- Carries the undriven end of a vacuum robot's roller and closes that end of its chamber. The owner lifts it out with the roller to clear hair.
- Datum: the roller's axis and its end face; distances count outward.
- Roller: Ø39. A 684 bearing (4 × 9 × 4) sits flush in its end, with an inner ring of Ø5.6. It runs on a 4 × 10 steel pin.
- Chamber section: 20 behind and above the axis, 20.2 ahead, with a radius of 19.7 at the upper rear and a 45° cut, 11 each way, at the upper front. Its open side lies 10.5 below the axis.
- Two tongues of a removable guard stand 6.7 out, 6 to each side of the axis, and keep the block in. They reach from the open side to 4 below the axis. Two ribs of the guard, in line with them, meet the block's open side and keep it from dropping out; beside the ribs the guard's inside lies 14.4 below the axis.
- Load: a snagged cord at 0.24 N m pulls with 12 N.
- Dust and hair; 200,000 a year.

Something must hold a pin, fill an odd-shaped hole and come out by hand. One ABS moulding does all three and needs no screw, since the guard's tongues and ribs trap it.

The outline follows the chamber with 0.1 mm of play, which stops the block from turning. It doesn't seal against hair: a single one is 0.05 to 0.1 mm thick, and beside the ribs 14.4 - 10.5 = 3.9 mm stay open toward the guard, enough for tufts. Hair can also wind into the 1.2 mm gap between block and roller, beside the bearing. The owner has to clear both places when the roller is out. The block is hollow from the outer side, with walls of about 1.8 mm, so it moulds without sinks.

The pin sits 5.7 mm deep in a central boss, in a bore 0.06 mm under size. With 12 N at the bearing's middle, the moment about the bore's middle is 12 × 4.85 = 58 N mm. That presses the ABS with about 3 MPa.

A small collar, Ø5.6 and 1.2 mm high, touches only the bearing's inner ring. The roller's turning end therefore never rubs on the block.

The model, in FreeCAD:

```python
"""Idle block. Closes the chamber's right end and carries the roller's pin

z runs along the roller's axis: the roller's end face is at z = -83, and outward is toward -z. x points ahead, and y down to the floor.
"""

import math
import FreeCAD as App
import Part
from FreeCAD import Vector

DRAFT = 0.6
THIN = 1.8
PRESS = 0.06
LEAD_IN = 0.4
ROLLER = (26, 82)
ROLLER_X = (-83, 90)
CHAMBER_R = 20
CHAMBER_FRONT = 46.2
IDLE_X = (-89.7, -83.6)
FRAME_TOP = 92.5
FRAME_SLOPE = -27


def poly(corners, z, inset=0):
    """A counterclockwise polygon at z, with its sides moved in by inset; a third number rounds that corner."""
    points = [Vector(c[0], c[1], z) for c in corners]
    rounds = []
    for i, corner in enumerate(corners):
        before = (points[i] - points[i - 1]).normalize()
        after = (points[(i + 1) % len(points)] - points[i]).normalize()
        inward = Vector(-before.y - after.y, before.x + after.x, 0)
        miter = inward * (1 / (1 + before.dot(after)))
        point = points[i] + miter * inset
        if len(corner) == 3:
            r = corner[2] - inset
            reach = r * math.tan(before.getAngle(after) / 2)
            middle = point + miter * r - inward.normalize() * r
            rounds.append((point - before * reach, middle, point + after * reach))
        else:
            rounds.append((point,))
    edges = []
    for i, places in enumerate(rounds):
        if len(places) == 3:
            edges.append(Part.Arc(*places).toShape())
        edges.append(Part.LineSegment(places[-1], rounds[(i + 1) % len(rounds)][0]).toShape())
    return Part.Wire(edges)


def prism(corners, z0, z1, draft=DRAFT):
    """The polygon, drawn at z0 and extruded to z1; it narrows by the draft."""
    inset = abs(z1 - z0) * math.tan(math.radians(draft))
    return Part.makeLoft([poly(corners, z0), poly(corners, z1, inset)], True, True)


def boss(d, root, tip, draft=DRAFT):
    """A round boss, d across at the tip."""
    height = abs(tip - root)
    return Part.makeCone(d / 2 + height * math.tan(math.radians(draft)), d / 2, height, Vector(0, 0, root), Vector(0, 0, math.copysign(1, tip - root)))


def chamber(grow=0, top=FRAME_TOP):
    """The roller's chamber, seen from its end."""
    rear, front, roof = ROLLER[0] - CHAMBER_R - grow, CHAMBER_FRONT + grow, ROLLER[1] - CHAMBER_R - grow
    slope, bend = FRAME_SLOPE + grow * math.sqrt(2), max(1 + grow, 0.5)
    return [(rear - 0.25, top), (rear + 0.1, roof, CHAMBER_R + grow - 0.3), (roof + slope, roof, bend), (front - 0.1, front - 0.1 - slope, bend), (front + 0.15, top)]


x0, x1 = IDLE_X
to_roller = Vector(-ROLLER[0], -ROLLER[1], 0)

block = prism(chamber(-0.1), x0, x1 - 0.6).translated(to_roller)
block = block.cut(prism(chamber(-1.9, FRAME_TOP - THIN), x0, x1 - 2.4).translated(to_roller))
block = block.fuse(boss(8.5, x1 - 2.4, x0)).removeSplitter()
block = block.fuse(boss(5.6, x1 - 0.6, ROLLER_X[0])).removeSplitter()

# The bore that takes the pin, and the chamfer at its mouth
bore_r = (4 - PRESS) / 2
mouth = Vector(0, 0, ROLLER_X[0])
down = Vector(0, 0, -1)
block = block.cut(Part.makeCylinder(bore_r, ROLLER_X[0] - (x0 + 1), mouth, down))
block = block.cut(Part.makeCone(bore_r + LEAD_IN, bore_r, LEAD_IN, mouth, down))

result = block.removeSplitter()
Part.show(result)
```
